- Guides and keeps one 0.6 kg flight battery in a drone's hub. Crews change packs by hand, without tools.
- Datum: hub axis, x outward along the bay, z from the top of the lower deck.
- The pack's body is 82 mm wide and lies between z = 2 and 41. It slides in from outside until its shoulder is at x = 160.
- In its top is a notch 18 mm wide and 2.2 mm deep, from x = 151.7 to 158.
- The lower deck has 3.4 mm holes at (153, ±47) and (110, ±36), and a 38 × 58 mm window centred at x = 134.
- The upper deck lies 55 mm above the lower one, and ends at x = 149 here.
- The pack warms in use.
- Make 180 a year.

The pack needs a sleeve, a mouth it can find and a catch. I print all three as one piece in PA12, whose elasticity makes the catch.

The sleeve runs from x = 104 to 160 with 1.5 mm walls and 0.3 mm of play on each side of the pack. Its mouth flares by 2 mm at the top and is stiffened by a rim.

Two slits free a tongue in the roof, 40 mm long, 20 mm wide and 3 mm thick. Its barb is 2 mm deep and drops into the notch. Lifting it strains the root by 1.5 × 3 × 2 / 32² = 0.9%, which the nylon bears repeatedly. The tongue ends in a lip beyond the upper deck's edge, where a finger reaches it. Ribs beside the slits carry the roof.

Two pegs locate the inner end, so two tapping screws near the mouth are enough. Slots in the sides and openings in roof and floor let heat out.

The part in build123d (millimetres):

```python
"""Battery bay."""

from build123d import *

BATTERY_W = 85
BATTERY_H = 42
BAY_IN, BAY_OUT, BAY_WALL, BAY_SCREW, BAY_PEG = 104, 160, 1.5, (153, 47), (110, 36)
CATCH_X, CATCH_DEPTH, CATCH_L = 152, 2, 40  # the barb that keeps a battery in
BAY_RIB, BAY_RIM, BAY_LEAD = 6, 3, 2  # ribs that carry the catch, and the rim and lead-in of the mouth
PILOT = 2.3
BASE, CUT = (Align.CENTER, Align.CENTER, Align.MIN), Mode.SUBTRACT
SIDES = (-1, 1)


def block(xs, ys, zs, mode=Mode.ADD):
    with Locations((sum(xs) / 2, sum(ys) / 2, sum(zs) / 2)):
        Box(*(abs(b - a) for a, b in (xs, ys, zs)), mode=mode)


def rod(a, b, d, mode=Mode.ADD):
    run = Vector(b) - Vector(a)
    with Locations(Plane(origin=a, z_dir=run)):
        Cylinder(d / 2, run.length, align=BASE, mode=mode)


def bore(mouth, floor, d, lead=0.5):
    """A hole with a lead-in at its mouth."""
    rod(mouth, floor, d, CUT)
    with Locations(Plane(origin=mouth, z_dir=Vector(floor) - Vector(mouth))):
        Cone(d / 2 + lead, d / 2 - lead, 2 * lead, align=BASE, mode=CUT)


def outline(points, plane=Plane.XY, radius=0):
    area = sum(a[0] * b[1] - b[0] * a[1] for a, b in zip(points, [*points[1:], points[0]]))
    with BuildSketch(plane) as sketch:
        Polygon(*(points if area > 0 else points[::-1]), align=None)
        if radius:
            fillet(sketch.vertices(), radius)
    return sketch.sketch


def both_sides(half):
    return [*half, *((-a, b) for a, b in half[::-1])]


half, high = BATTERY_W / 2 + 0.3, BATTERY_H + 0.8
roof, root, rim = high - BAY_WALL, BAY_OUT - CATCH_L, BAY_OUT - BAY_RIM
with BuildPart() as bay:
    block((BAY_IN, BAY_OUT), (-half, half), (0, high))
    fillet(bay.edges().filter_by(Axis.X).group_by(Axis.Z)[-1], 2)
    extrude(outline(both_sides([(half + 1.5, 0), (half + 1.5, high), (half - 2, high + 4), (13, high + BAY_RIB)]), Plane.YZ.offset(rim)), BAY_RIM)
    extrude(outline(both_sides([(half - 2, high), (half - 4, high + 3), (13, high + BAY_RIB)]), Plane.YZ.offset(root)), -4)
    for s in SIDES:
        block((root, rim), (s * 11, s * 13), (high, high + BAY_RIB))
        block((BAY_SCREW[0] - 4, BAY_SCREW[0] + 4), (s * half, s * BAY_SCREW[1]), (0, 11))
        rod((BAY_SCREW[0], s * BAY_SCREW[1], 0), (BAY_SCREW[0], s * BAY_SCREW[1], 11), 8)
        bore((BAY_SCREW[0], s * BAY_SCREW[1], 0), (BAY_SCREW[0], s * BAY_SCREW[1], 11), PILOT, 0.3)
        rod((BAY_PEG[0], s * BAY_PEG[1], 0), (BAY_PEG[0], s * BAY_PEG[1], -1.3), 3.1)
    block((BAY_IN, BAY_OUT), (BAY_WALL - half, half - BAY_WALL), (2, roof), CUT)
    with BuildSketch():
        with Locations((134, 0)):
            RectangleRounded(38, 58, 8)
    extrude(amount=2, mode=CUT)
    with BuildSketch(Plane.XZ):
        with Locations((128, high / 2)):
            with GridLocations(9, 0, 4, 1):
                SlotOverall(28, 5, rotation=90)
    extrude(amount=half, both=True, mode=CUT)
    with BuildSketch(Plane.XY.offset(roof)):
        with Locations(*[((root + rim) / 2, s * 27) for s in SIDES]):
            RectangleRounded(29, 20, 5)
    extrude(amount=BAY_WALL, mode=CUT)
    block((root, BAY_OUT), (-11, 11), (high, high + BAY_RIB), CUT)
    for s in SIDES:
        block((root, BAY_OUT), (s * 10, s * 11), (roof, high), CUT)  # frees the catch's tongue
    extrude(outline([(CATCH_X, roof), (CATCH_X, roof - CATCH_DEPTH), (CATCH_X + 1, roof - CATCH_DEPTH), (rim, roof)], Plane.XZ), 8, both=True)
    tongue = [(root, high), (BAY_OUT, high), (BAY_OUT, high + 9), (BAY_OUT + 4, high + 9), (BAY_OUT + 4, high + 11), (BAY_OUT - 2.5, high + 11), (BAY_OUT - 2.5, high + 1.5), (root, high + 1.5)]
    extrude(outline(tongue, Plane.XZ), 10, both=True)  # a finger lifts it by its lip
    extrude(outline([(rim, 2), (BAY_OUT, 0.9), (BAY_OUT, roof + BAY_LEAD), (rim, roof)], Plane.XZ), half - BAY_WALL, both=True, mode=CUT)

result = bay.part
```
